Twelve times a year we need a rainproof housing for a 96 x 30 x 1.6 mm circuit board that sheds about 2 W into the steel yoke behind it. Positions are from the yoke's middle, underside and rear face, seen from behind. The yoke has M4 threads at ±61 mm, 16 mm up. The board has M3 holes on 88 x 22 mm and wants 4 mm free beneath it; the lid's connector reaches 12 mm in from the lid's outer face. A motor cable's gland and a vent, both M12 x 1.5, enter at the sides. A coil unit hangs 30 mm behind the yoke on two 5 mm dowels, 28 mm apart, and an M4 screw between them, centred 35 mm left and 22.5 mm below the underside. A chain runs 9 to 17 mm behind the yoke, 33 mm below its underside, and other parts start at ±74 mm.

The heat decides the material. Aluminium 6061-T6, milled from flat bar, leads it from the board to the yoke. The board rests on a ledge 5 mm above the 3 mm floor, 9 mm wide along the bottom and 11.5 mm at both ends. The rest below the board is open for its solder side.

The body is 112 x 50 x 30 mm. The long walls are 9 mm thick, so six M3 lid threads fit outside the seal. All screw holes into the walls and ledge are blind, so none lets water in. A recess 1.4 mm deep takes a 2 mm foam gasket and squeezes it by 30%. The end walls are 4.5 mm, tapped for gland and vent.

Ears 4 mm thick reach the yoke's threads. The coil unit gets a lug 42 mm wide, cut back to 10 mm thick at the rear, which keeps it 3 mm behind the chain's plane.

The part in OpenSCAD (millimetres):

```openscad
// Junction box, seen from behind: X to the right, Y up, Z away from the yoke's rear face. The origin is the body's middle, 9 mm above the yoke's underside.

$fn = 96;
eps = 0.01;

DOWEL_D = 5;
CARRIER_W = 42;
CARRIER_DOWEL_PITCH = 28;
BOX_L = 112;
BOX_H = 50;
BOX_DEPTH = 30;
BOX_FLOOR = 3;
BOX_R = 3;
ROOM_L = 103;
ROOM_H = 32;
ROOM_R = 4.5;
EAR_L = 10;
EAR_T = 4;
BOX_SCREW_Z = 7;
LUG_H = 13;  // carries the coil unit, beside the chain
LUG_T = 10;
LUG_R = 8;
GASKET_W = 3;
GASKET_SEAT = 1.4;
LID_SCREW_PITCH = 48;
LID_SCREW_INSET = 3;
LID_TAP_DEPTH = 8;
BOARD_L = 96;
BOARD_H = 30;
BOARD_INSET = 4;
BOARD_TAP_DEPTH = 5;
LEDGE_H = 5;
LEDGE_W = 9;
LEDGE_END = 11.5;
PORT_Y = 19;
PORT_Z = -5;
PORT_D = 12;
CLEAR = 4.5;  // M4
BOARD_SEAT = BOX_FLOOR + LEDGE_H;
BOX_SCREW_X = (BOX_L + EAR_L) / 2;
LUG_Z = -(BOX_H + LUG_H) / 2;
CARRIER_X = (BOX_L - CARRIER_W) / 2;
SIDES = [-1, 1];
LID_SCREWS = [for (n = [-1, 0, 1], k = SIDES) [n * LID_SCREW_PITCH, k * (BOX_H / 2 - LID_SCREW_INSET)]];
BOARD_HOLES = [for (s = SIDES, k = SIDES) [s * (BOARD_L / 2 - BOARD_INSET), k * (BOARD_H / 2 - BOARD_INSET)]];

module rounded_rectangle(l, h, r) {
    offset(r = r) square([l - 2 * r, h - 2 * r], center = true);
}

// Goes down from the origin and opens both ends when through
module hole(d, depth, through = false) {
    bottom = depth + (through ? eps : 0);
    translate([0, 0, -bottom]) cylinder(d = d, h = bottom + eps);
}

// The rim, with the lug for the coil unit.
module box_outline() {
    end = BOX_L / 2;
    side = BOX_H / 2;
    lug = CARRIER_W - BOX_L / 2;
    offset(r = BOX_R) offset(delta = -BOX_R)
        offset(r = -LUG_R) offset(delta = LUG_R)
            polygon([[end, side], [-end, side], [-end, -side - LUG_H], [lug, -side - LUG_H], [lug, -side], [end, -side]]);
}

// The room under the board. The ledge below it and at both ends carries the board, and takes the board's heat to the yoke.
module under_board() {
    translate([0, LEDGE_W / 2])
        rounded_rectangle(ROOM_L - 2 * LEDGE_END, ROOM_H - LEDGE_W, ROOM_R);
}

module body() {
    difference() {
        linear_extrude(BOX_DEPTH) box_outline();
        translate([-BOX_L / 2 - 1, -BOX_H / 2 - LUG_H - 1, -1])
            cube([BOX_L + 2, LUG_H + 1, BOX_DEPTH - LUG_T + 1]);
    }
    // ears
    linear_extrude(EAR_T) rounded_rectangle(BOX_L + 2 * EAR_L, BOX_H, BOX_R);
}

difference() {
    body();
    translate([0, 0, BOX_DEPTH - GASKET_SEAT])
        linear_extrude(GASKET_SEAT + eps)
            rounded_rectangle(ROOM_L + 2 * GASKET_W, ROOM_H + 2 * GASKET_W, ROOM_R + GASKET_W);
    translate([0, 0, BOARD_SEAT])
        linear_extrude(BOX_DEPTH) rounded_rectangle(ROOM_L, ROOM_H, ROOM_R);
    translate([0, 0, BOX_FLOOR])
        linear_extrude(LEDGE_H + eps) under_board();
    // No screw hole leads from outside into the room
    for (p = BOARD_HOLES)
        translate([p[0], p[1], BOARD_SEAT]) hole(3, BOARD_TAP_DEPTH);
    for (p = LID_SCREWS)
        translate([p[0], p[1], BOX_DEPTH]) hole(3, LID_TAP_DEPTH);
    for (s = SIDES)
        translate([s * BOX_SCREW_X, BOX_SCREW_Z, EAR_T]) hole(CLEAR, EAR_T, through = true);
    translate([-CARRIER_X, LUG_Z, BOX_DEPTH]) {
        hole(4, LUG_T, through = true);
        for (s = SIDES)
            translate([s * CARRIER_DOWEL_PITCH / 2, 0, 0]) hole(DOWEL_D, LUG_T, through = true);
    }
    for (s = SIDES)
        translate([s * BOX_L / 2, PORT_Z, PORT_Y])
            rotate([0, s * 90, 0]) hole(PORT_D, (BOX_L - ROOM_L) / 2, through = true);
}
```
